A satellite's solar wing folds out through 135° and is then held against a stop. Each of its two hinges needs a spring round the shaft.
- Give at least 0.12 N m per hinge at the stop, so that a cold cable can't hold the wing back.
- The space along the shaft is 26 mm, over a 12.6 mm sleeve.
- The fixed side is a ledge 9 mm below the shaft's axis, from 13 to 22 mm beside it.
- On the arm, a 3 mm pin stands 14.5 mm from the axis. With the wing at its stop, the pin is level with the axis, on the side away from the ledge.
- It may stay folded for months, then works in vacuum from −30 °C.
- Eight a year.

A long stroke needs a soft spring with much preload, or the torque falls away before the stop. I wind 12 coils of 1.6 mm spring wire at 16.4 mm mean diameter. The rate is 200,000 × 1.6⁴ / (64 × 16.4 × 12.1) = 103 N mm per radian. Wound 85° at the stop, it gives 0.15 N m; folded, at 220°, 0.40 N m.

The program draws the spring as it sits at the stop, already wound by those 85°. It must be coiled that much slacker: 11.89 turns from leg to leg, at 16.7 mm mean diameter. Coiled to the drawn shape, it would give no torque at the stop.

The folded stress is about 1,060 MPa, roughly half of what such wire breaks at, so it can wait folded. Wire of 2 mm, of which ten coils fit, would reach about 1,230 MPa for the same torque at the stop.

At 1.9 mm pitch the coils lie 0.3 mm apart and don't rub, and the body is under 25 mm long. Its outside just meets the ledge's level, so the 20 mm leg lies flat there. The other leg, 14 mm, reaches past the arm's pin. Wound tight, the coils still clear the sleeve.

The part in build123d (millimetres):

```python
"""Long stroke spring, drawn as fitted with the wing at its stop: already wound 85 degrees, so not its free shape.
The shaft's axis is z, and the spring's space along it runs from z = 8 to 34."""

from build123d import *

LEDGE_Y = -9
HUB_W = 16
SPRING_LANE = 26
END_PLAY = 0.2
BUSH_FLANGE_T = 1
LANE = (-HUB_W / 2 - BUSH_FLANGE_T - END_PLAY, HUB_W / 2 + SPRING_LANE + BUSH_FLANGE_T + END_PLAY)  # between the cheeks
HINGE_MID = sum(LANE) / 2
SPRINGS = {"short": (2, 10, 2.3, 90), "long": (1.6, 12, 1.9, 85)}  # wire, coils, pitch, preload in degrees when open
LEG_DEG = 225
LEG_FIXED = 20
LEG_MOVING = 14


def level(heading):
    return Vector(heading.X, heading.Y).normalized()


def spring_path(kind):
    """The wire's middle, from the tip of the leg on the arm to the tip of the leg on the ledge."""
    wire, coils, pitch, _ = SPRINGS[kind]
    height = pitch * (coils + (270 - LEG_DEG) / 360)
    coil = Pos(0, 0, HINGE_MID + HUB_W / 2 - height / 2) * Rot(0, 0, LEG_DEG) * Edge.make_helix(pitch, height, -LEDGE_Y - wire / 2)
    first, last = (level(coil % end) for end in (0, 1))
    return [Edge.make_line(coil @ 0 - first * LEG_MOVING, coil @ 0), coil, Edge.make_line(coil @ 1, coil @ 1 + last * LEG_FIXED)]


kind = "long"

(first, coil, last), halves = spring_path(kind), 2 * SPRINGS[kind][1]
with BuildPart() as part:
    for run in (first, Wire([coil.trim(k / halves, (k + 1) / halves) for k in range(halves)]), last):
        with BuildSketch(Plane(run @ 0, z_dir=level(run % 0))):
            Circle(SPRINGS[kind][0] / 2)
        sweep(path=run, is_frenet=isinstance(run, Wire), clean=False)

result = part.part
```
